- Keeps polycarbonate wafer carriers off the steel side plates of a washer's rotor. One design serves two places, twelve of each.
- Datum for both: the holder's middle plane, the wafers' axis and the shelf's top.
- Shells: side plates 222 mm from the middle. The shell's body reaches 186 mm and slides in from the front. The frame of its mouth, from 138 mm ahead of the axis, reaches 195 mm. Its handles reach 213 mm, but only from 110 mm up; the plates are cut away there, from 95 mm up. Two 6.6 mm holes, 55 mm up, are 25 mm behind and 115 mm ahead of the axis.
- Doors: side plates 186 mm from the middle, which end 167 mm ahead of the axis. The door is 365 mm wide, and its back stands 144 mm ahead of the axis; it needs a rest behind each edge. Two 6.6 mm holes, 128 mm ahead, are 190 and 330 mm up.
- The plates are 4 mm thick, with room for screw heads outside only.
- Loads: a 4.2 kg shell guided by hand; 120 rpm at up to 0.57 m radius.
- Water to 60 °C with surfactant. The carriers must not be scratched.
- 720 a year.

A shell needs a side rail and a door needs a rest behind it. Both places have holes 140 mm apart, so one bar can do both jobs.

I mill it from UHMW-PE, which slides on polycarbonate without scratching it and does not swell in water.

- **Height 24 mm.** Beside a shell it leaves 222 − 24 − 186 = 12 mm to the body. The mouth's frame comes nearer: it stands beside the front ramp, where the bar is 17.5 mm high, and has 222 − 17.5 − 195 = 9.5 mm. Beside a door the bar reaches 20.5 mm in behind the door's edge.
- **Width 30 mm.** Its flank then stands 1 mm behind the door's back, close enough to stop it from tipping.
- **Length 200 mm**, with a ramp at each end that falls 10 mm over 20 mm. The ramp leads a crooked shell in. As both ends are alike, the bar fits either side and cannot be mounted the wrong way round.

The M6 threads are blind, 14 mm deep and drilled to 17 mm. The screws come from outside the plate, and 7 mm of plastic stays between the drilled hole and the carrier.

A plain bar would not keep a door off the steel. It lies behind the door, whose edges have only 186 − 182.5 = 3.5 mm to the plates, so a door that slides sideways could be scratched. The bar therefore has a lip along each flank, 2 mm thick, 24 mm wide and flat on the plate. Beside a door the front lip covers the plate to its edge, 128 + 15 + 24 = 167 mm ahead of the axis, and leaves 3.5 − 2 = 1.5 mm. Below the bar's end, 160 mm up, the plate stays bare, but an upright door stops on the lip while it is still 2 mm from the steel. Beside a shell the lips lie between 16 and 94 mm up, below the cut-outs, and the bar still fits either way round.

The model, in build123d:

```python
"""Bumper. The origin is the middle of the face that lies on the side plate; x runs along the bar, and z points to the holder's middle plane."""

from functools import cache
from build123d import *

UP = (0, 0, 1)
DOWN = (0, 0, -1)
RIGHT = (1, 0, 0)
CUT = Mode.SUBTRACT
ON_BASE = (Align.CENTER, Align.CENTER, Align.MIN)
PITCH = {3: 0.5, 4: 0.7, 5: 0.8, 6: 1, 8: 1.25, 10: 1.5, 12: 1.75, 24: 3}
CORE = {3: 2.5, 4: 3.3, 5: 4.2, 6: 5, 8: 6.8, 10: 8.5, 12: 10.2}  # tap drills, DIN 336
BUMPER = (200, 30, 24)
BUMPER_RAMP = (20, 10)
BUMPER_LIP = (24, 2)  # width beyond each flank, and thickness
BUMPER_SCREWS = (-70, 70)


def facing(point, way=UP, x_dir=None):
    """A place whose z points along way; on an upright face its y points up."""
    level = Vector(UP).cross(Vector(way))
    return Location(Plane(origin=point, z_dir=way, x_dir=x_dir or (level if level.length > 0.01 else RIGHT)))


def boss(points, d, length, way=UP, mode=Mode.ADD):
    with Locations(*[facing(point, way) for point in points]):
        Cylinder(d / 2, length, align=ON_BASE, mode=mode)


def drill(points, d, depth, way):
    boss(points, d, depth, way, CUT)


def prism(plane, outline, span, mode=Mode.ADD):
    with BuildSketch(plane.offset(span[0])) as s:
        Polygon(*outline, align=None)
    extrude(s.sketch, span[1] - span[0], dir=plane.z_dir, mode=mode)


def blind_tap(points, d, z, depth):
    """Tapped from the face at z, upward if depth is positive; the drill goes three pitches further."""
    mouths, way = [(x, y, z) for x, y in points], UP if depth > 0 else DOWN
    drill(mouths, d, abs(depth), way)
    drill(mouths, CORE[d], abs(depth) + 3 * PITCH[d], way)


def along(places, across=0):
    return [(a, across) for a in places]


@cache
def make_bumper():
    with BuildPart() as p:
        (length, width, height), (run, fall), (lip, lip_t) = BUMPER, BUMPER_RAMP, BUMPER_LIP
        prism(Plane.XZ, [(-length / 2, 0), (length / 2, 0), (length / 2, height - fall), (length / 2 - run, height), (run - length / 2, height), (-length / 2, height - fall)], (-width / 2, width / 2))
        Box(length, width + 2 * lip, lip_t, align=ON_BASE)  # the lips keep a door's edges off the plate
        blind_tap(along(BUMPER_SCREWS), 6, 0, 14)
    return p.part


result = make_bumper()
```
